Two joints in the power connector housing of a servo motor need a seal against dust and water jets, one under the housing and one under the receptacle, which makes 20,000 seals a year. Seen from the middle of either joint, the housing is 42.5 mm square outside and 35 mm square inside, four M3 screws stand on a 31.75 mm square, and bosses fill the inner corners up to 5.8 mm inward of each screw. Metal feet, from 2.5 mm inward of each screw out to the corner, close the joint and leave a gap of 0.8 mm everywhere else; oil mist and a warm motor are to be expected. The receptacle's flange is 41 mm square. Under the housing, the leads come up through a window in the motor's frame, 22 mm across the motor and 17 mm along it with corners of 3 mm radius; its middle lies 9 mm behind the joint's.

The closed gap is fixed at 0.8 mm, so sheet 1 mm thick is squeezed by a fifth, however hard the screws are tightened. Nitrile rubber stands oil mist, and a flat outline can be cut from sheet with a steel-rule die.

The outside is 41.5 mm square, 0.5 mm inside the housing's edge all round. The opening follows the housing's own, bosses included, so the rubber hangs no farther into the way of the leads than the housing does.

At each corner the outline steps in round the metal foot with 0.2 mm to spare. That leaves a band about 3.1 mm wide there and 3.25 mm along the sides. The receptacle's flange ends 0.25 mm short of the rubber's edge, so it presses 3 mm of the sides. Under the housing, the two rear corners reach 0.8 mm over the window, which leaves 2.3 mm pressed against the frame; the ring stays unbroken in both joints. The band runs inside all four screws, so it has no screw holes to leak. The outline is the same on both faces and after each quarter turn, so it cannot be fitted wrongly.

CAD program (build123d, mm):

```python
"""Block gasket."""

import math
from build123d import *

BLOCK_ROOM, BLOCK_BOSS = 35, 5.8
GASKET_T = 1
POWER = dict(flange=41, t=3.5, holes=31.75, thread=34.9, high=19.8, rear=31, pin=2.4, circle=19, pins=7, gasket=41.5, foot=2.5, cap=20.5)


def turned(point, angle):
    x, y, a = point[0], point[1], math.radians(angle)
    return (x * math.cos(a) - y * math.sin(a), x * math.sin(a) + y * math.cos(a), *point[2:])


def square_of(pitch):
    return [turned((pitch / 2, pitch / 2), a) for a in (0, 90, 180, 270)]


def cross(side, pitch, r):
    """A square whose corners are cut away, at r round four screws."""
    with BuildSketch() as face:
        Rectangle(side, side)
        with Locations(*[(x + math.copysign(r, x), y + math.copysign(r, y)) for x, y in square_of(pitch)]):
            RectangleRounded(4 * r, 4 * r, r, mode=Mode.SUBTRACT)
    return face.sketch


def clover(room, pitch, boss, plane=Plane.XY):
    """A square opening whose corners are filled by four screw bosses."""
    with BuildSketch(plane) as face:
        add(cross(room, pitch, boss))
        fillet([v for v in face.vertices() if min(abs(v.X), abs(v.Y)) < pitch / 2 - boss + 0.01 < room / 2 - 0.1 < max(abs(v.X), abs(v.Y))], 1)
    return face.sketch


shell = POWER
opening = clover(BLOCK_ROOM, POWER["holes"], BLOCK_BOSS)

with BuildPart() as sheet:
    with BuildSketch():
        add(cross(shell["gasket"], shell["holes"], shell["foot"] + 0.2))
        add(opening, mode=Mode.SUBTRACT)
    extrude(amount=GASKET_T)

result = sheet.part
```
